This gear gives a robot's tool face its last roll: 110 Nm steady and 166 Nm at peak, in both directions. It meshes with a straight bevel wheel of 20 stub teeth at 25° pressure angle, module 3.5 and 15 mm face width, at 12:20 and with 61° between the axes, which cross at the wrist's centre. Along its own axis from that centre, a needle bearing for a 20 mm track sits from 68 to 84 mm.

From 109 mm on, the tool flange offers a hexagon socket 17 mm across flats and 29 mm deep, and an M8 screw from the front pulls the two together. A washer 4.8 mm thick lies between the flange's end and this part. We need 150 a year.

Teeth and bearing track both need a hard skin, so gear and shank are one piece of 16MnCr5: turned, teeth milled, case hardened, then ground on shank and flanks.

Twelve full-depth teeth at 20° would be undercut. I use 25° stub teeth with round roots, which keep their full thickness at the base. At the middle of the face, 18.2 mm from the axis, the steady torque puts 110,000 / 18.2 = 6 kN on the teeth.

The shank is 20 mm for the needles and 137 mm from the centre at its end. Its last 32.8 mm is milled to a hexagon of 17 mm, whose corners just fit within the 20 mm round. This makes the shoulder at 104.2 mm that the washer needs, with no extra collar. The hexagon's 17 mm core, less the screw's thread, sees about 120 MPa at the steady torque. An M8 thread, 16 mm deep, takes the flange's screw.

The part in CadQuery (millimetres):

```python
"""Tool pinion."""

import math
import cadquery as cq

OBLIQUE = 61  # between the first and second roll, and between the second and third
EDGE = 0.5
PRESS = 0.02
POINT = 140  # of the drills
PITCH = {3: 0.5, 4: 0.7, 5: 0.8, 6: 1, 8: 1.25, 10: 1.5, 12: 1.75, 16: 2}
TAP_DRILL = {3: 2.5, 4: 3.3, 5: 4.2, 6: 5, 8: 6.8, 10: 8.5, 12: 10.2, 16: 14}
BALL_3207 = (35, 72, 27)
HK2016 = (20, 26, 16)
SIDES = (-1, 1)  # near, far


def sin(angle):
    return math.sin(math.radians(angle))


def cos(angle):
    return math.cos(math.radians(angle))


def tan(angle):
    return math.tan(math.radians(angle))


def turned(profile, z=0):
    """Revolves (radius, height) about the Z axis."""
    return cq.Workplane("XZ", origin=(0, 0, z)).polyline(profile).close().revolve(360, (0, 0), (0, 1))


def flats(z, across_flats, depth, outer):
    """The room around a hexagon that ends at z."""
    return (
        cq.Workplane("XY", origin=(0, 0, z - depth))
        .circle(outer / 2 + 1)
        .polygon(6, across_flats / cos(30))
        .extrude(depth + 1)
    )


def tapped(z, thread, depth):
    """The room of a blind thread down from z, with its drill's point."""
    r, drill_r = thread / 2, TAP_DRILL[thread] / 2
    full = depth + math.ceil(3 * PITCH[thread])
    return turned([(0, 0.01), (r, 0.01), (r, -depth), (drill_r, -depth), (drill_r, -full), (0, -full - drill_r / tan(POINT / 2))], z)


def half_tooth(module, teeth, radius, pressure, backlash):
    """Half the angle, in degrees, of an involute tooth at that radius."""
    pitch_r = module * teeth / 2
    roll = math.degrees(math.acos(min(1, pitch_r * cos(pressure) / radius)))
    return math.degrees((math.pi * module / 2 - backlash) / (2 * pitch_r) + tan(pressure) - tan(roll)) - pressure + roll


class Bevel:
    """A straight bevel gear with 25 degree stub teeth and round roots. Its apex is the origin, its back toward +Z, and a gap lies on +X."""
    PRESSURE, ADDENDUM, DEDENDUM = 25, 0.8, 1.15
    # Off each tooth. The flanks are ground after hardening, true to their seats within 0.008, and lapped in pairs: shimmed in to 0.02, a pair runs free all round.
    # With a second such pair, which drives the wheel's shaft, that leaves 0.06 of play each way at the tool flange's rim, 62.5 from the axis, and 0.5 at the tip of a torch, 490 from it.
    BACKLASH = 0.01

    def __init__(self, module, teeth, mate, width):
        self.module, self.teeth, self.mate, self.width = module, teeth, mate, width

    @property
    def cone(self):
        return math.degrees(math.atan2(sin(OBLIQUE), self.mate / self.teeth + cos(OBLIQUE)))

    @property
    def distance(self):
        return self.module * self.teeth / 2 / sin(self.cone)

    def corner(self, height, toe=False):
        """Radius and z of the point so many modules above the pitch cone, at the heel or the toe."""
        f, h = 1 - toe * self.width / self.distance, height * self.module
        return f * (self.distance * sin(self.cone) + h * cos(self.cone)), f * (self.distance * cos(self.cone) - h * sin(self.cone))

    def blank(self):
        """The rim's profile from the toe's root over the tips to the heel's root."""
        return [self.corner(-self.DEDENDUM, True), self.corner(self.ADDENDUM, True), self.corner(self.ADDENDUM), self.corner(-self.DEDENDUM)]

    def gap_flank(self, count):
        """One flank of a gap on the back cone, from the depth of its mate's tip up: (half width, height over the pitch line)."""
        teeth = self.teeth / cos(self.cone)
        pitch_r = self.module * teeth / 2
        radii = [pitch_r + self.module * (-self.ADDENDUM + (2 * self.ADDENDUM + 0.25) * k / (count - 1)) for k in range(count)]
        angles = [180 / teeth - half_tooth(self.module, teeth, r, self.PRESSURE, self.BACKLASH) for r in radii]
        return [(r * sin(a), r * cos(a) - pitch_r) for r, a in zip(radii, angles)]

    def gap(self):
        """The room between two teeth, tapering toward the apex."""
        radius, z = self.corner(0)
        back_cone = cq.Plane(origin=(radius, 0, z), xDir=(0, 1, 0), normal=(-sin(self.cone), 0, -cos(self.cone)))
        near, far = [[(side * w, h) for w, h in self.gap_flank(9)] for side in SIDES]
        section = (
            cq.Workplane(back_cone)
            .spline(near[::-1])
            .threePointArc((0, -self.DEDENDUM * self.module), far[0])
            .spline(far)
            .close()
            .val()
        )
        return cq.Solid.makeLoft([section.scale(f) for f in (0.95 - self.width / self.distance, 1.05)], True)


def bevel_teeth(gear):
    """All the gaps of a gear."""
    gap = gear.gap()
    return cq.Workplane("XY").polarArray(0, 0, 360, gear.teeth).eachpoint(lambda place: gap.moved(place))


BOSS_FACE = 136
BIG_PINION = Bevel(5, 12, 20, 17)
SMALL_PINION = Bevel(3.5, 12, 20, 15)
THRUST_T = 3
END_PLAY = 0.02
TOOL_BEARING_S = BOSS_FACE - BALL_3207[2]
TOOL_SHANK_END = 137
TOOL_HEX = 17
TOOL_WASHER = (44, 4.8)

MIDDLE_FACE = round(BIG_PINION.blank()[0][1], 1)
INNER_BACK = MIDDLE_FACE - THRUST_T - END_PLAY


def small_pinion_profile(end):
    """The turned blank: the rim, then the shank behind it, chamfered at its end."""
    rim, r = SMALL_PINION.blank(), HK2016[0] / 2
    heel = (rim[-1][0] - (INNER_BACK - rim[-1][1]) / 3, INNER_BACK)
    return [*rim, heel, (r, INNER_BACK), (r, end - EDGE), (r - EDGE, end), (0, end), (0, rim[0][1])]


result = (
    turned(small_pinion_profile(TOOL_SHANK_END))
    .cut(bevel_teeth(SMALL_PINION))
    .cut(flats(TOOL_SHANK_END, TOOL_HEX + PRESS, TOOL_SHANK_END - TOOL_BEARING_S + TOOL_WASHER[1], HK2016[0] + 1))
    .cut(tapped(TOOL_SHANK_END, 8, 16))
)
```
